Where a rotary evaporator's polished 22 mm glass tube turns at up to 200 rpm inside a fixed condenser neck, a seal must hold 20 mbar against the air, with water, ethanol and acetone vapour on the condenser's side. It sits against a step in the drive's housing, in a 50.2 mm bore, where a flat glass face of 37 mm bore and 49.6 mm outside clamps it; from that step toward the flask, a 42 × 2 mm O-ring lies in a pocket 1.6 mm deep, the bore narrows to 39 mm, and the turning hub begins at 13.8 mm. Two garter springs of 22.8 mm bore and 1.8 mm cord are to press it on the tube, the drive has 309 N·mm, before belt losses, for all drag including the bearings, and 2,000 seals are needed a year.

The sealing edge rubs on glass at π × 22 mm × 3.33/s = 0.23 m/s, in vapour that would swell a common rubber lip. I turn the seal from graphite-filled PTFE, which slides with little friction and which these solvents do not attack.

PTFE does not spring back by itself. The lip is therefore bored 0.08 mm a side under the tube, and the two garter springs lie in grooves round it. At the grooves the wall is down to about 0.5 mm, so springs and outside air can press it onto the glass. The lip's end flares open, so the tube enters without catching it.

A flat rim 1.2 mm thick and 49.8 mm across is clamped between glass and housing. The O-ring behind it presses it on the glass and makes up for slow creep, while the PTFE keeps vapour off the rubber.

The sleeve ends 1 mm short of the turning hub. I estimate 185 N·mm of drag with the bearings when new, still to be tested.

CAD program (CadQuery, mm):

```python
"""Seal. The housing's step is at z = -46.8, and the flask lies toward +z."""

import cadquery as cq

TUBE_D = 22
SEAL_SEAT = -46.8
SEAL_FACE = -48
SEAL = [(11.2, -34), (12.1, -34), (12.1, -35), (11.6, -35), (11.6, -37), (12.1, -37), (12.1, -38.5), (11.6, -38.5), (11.6, -40.5), (12.1, -40.5), (12.1, SEAL_SEAT),
        (24.9, SEAL_SEAT), (24.9, SEAL_FACE), (11.4, SEAL_FACE), (TUBE_D / 2 - 0.08, -36)]  # a thin diaphragm, backed by an O-ring; its thin lip is lightly stretched on the tube

result = cq.Workplane("XZ").polyline(SEAL).close().revolve(360, (0, 0, 0), (0, 1, 0))
```
